In a nail clipper, one post ties two sprung jaws to the lever that squeezes them, and lets the lever swing half a turn at each use. From the underside of the lower jaw, z = 0, it passes up through a 4.3 mm hole in that 1.7 mm jaw, then through a 5.2 mm hole in the tilted upper jaw, and stands between the two sides of the lever, 4.4 mm apart; a hardened 2 m6 dowel pin crosses it at z = 10.7, must stay fixed in it, and pulls it up with as much as 350 N against the lower jaw. Below the jaw there is 2.4 mm before the clipper's underside, the bathroom is damp, and the yearly need is 300,000.

A headed pin at 300,000 a year is a job for cold heading, here in 304 stainless, polished. It is left unhardened so that the dowel can be pressed into it: the cross hole is reamed to 1.98 mm, which leaves the pin 0.012 to 0.028 mm tight.

The 4 mm shank has 0.15 mm all round in the lower jaw and 0.2 mm on each side within the lever. Its weakest section is at the cross hole, where 5 mm² remains: 350 / 5 = 70 MPa. The shank runs on 2.4 mm above the pin's axis, so 1.4 mm of metal closes the hole.

The head is 6.5 mm across, which overlaps the jaw's hole by 1.1 mm all round, and 1.6 mm thick, so it stays 0.8 mm above the underside. All round edges, the one under the head included, have a 0.25 mm radius. Under the head that is too much for a sharp-edged hole in the jaw: with 0.15 mm of room, the hole's lower edge would ride on the radius, hold the head 0.02 mm off the jaw and score the soft post as it turns. A smaller radius would still foul the edge whenever the shank lies against the side of the hole. So the lower jaw's designer is asked for a 0.3 mm chamfer on that edge, which clears the radius even with the post against one side, and leaves 0.8 mm of overlap.

The model, in FreeCAD:

```python
"""Post. Its head bears under the lower jaw at z = 0."""

import FreeCAD as App
import Part
from FreeCAD import Vector
from math import cos, radians, sin, tan

STRIP = 1.7
LOWER_L = 77
KINK_X = 60
SPREAD = 6.2
OFFSET = 0.1  # the upper jaw's edge passes this far ahead of the lower one's
POST_X, POST_D, POST_EDGE = 7.8, 4, 0.25  # under the head, this radius needs a 0.3 chamfer on the lower jaw's hole
HEAD_D, HEAD_H, POST_TOP = 6.5, 1.6, 2.4  # POST_TOP: above the pin
PIN_D = 2
PIN_SEAT = PIN_D - 0.02
NOSE = 2.7
NOSE_R = 1
SEAT_H, SEAT_BIAS = 1.6, 1  # a flat under the nose spans the pin, and seats the lever SEAT_BIAS below its stored place
CASE_NOSE = [(0.5, 16, 1.4, 9.2), (1.5, 16.7, 0.8, 10), (3.5, 17.3, 0.3, 10.6), (8, 17.9, 0, 10.8)]
WALL = 1.2
FLOOR_FALL = 1
PARTING_X = CASE_NOSE[-1][0]
JAW_Z = round(WALL + (LOWER_L - PARTING_X) * tan(radians(FLOOR_FALL)), 1)
JOINT_Z = JAW_Z + STRIP
NOSE_LIFT = SEAT_H + (NOSE - NOSE_R / 2) * sin(radians(SEAT_BIAS))
PIN_Z = JOINT_Z + (KINK_X - OFFSET - POST_X) * tan(radians(SPREAD)) + (STRIP + NOSE_LIFT) / cos(radians(SPREAD))

hole_z = PIN_Z - JAW_Z
pin_hole = Part.makeCylinder(PIN_SEAT / 2, 2 * POST_D, Vector(0, -POST_D, hole_z), Vector(0, 1, 0))
head = Part.makeCylinder(HEAD_D / 2, HEAD_H, Vector(0, 0, -HEAD_H))
shank = Part.makeCylinder(POST_D / 2, hole_z + POST_TOP)
post = head.fuse(shank).removeSplitter()
circles = [edge for edge in post.Edges if isinstance(edge.Curve, Part.Circle)]
post = post.makeFillet(POST_EDGE, circles).cut(pin_hole)

result = post
Part.show(result)
```
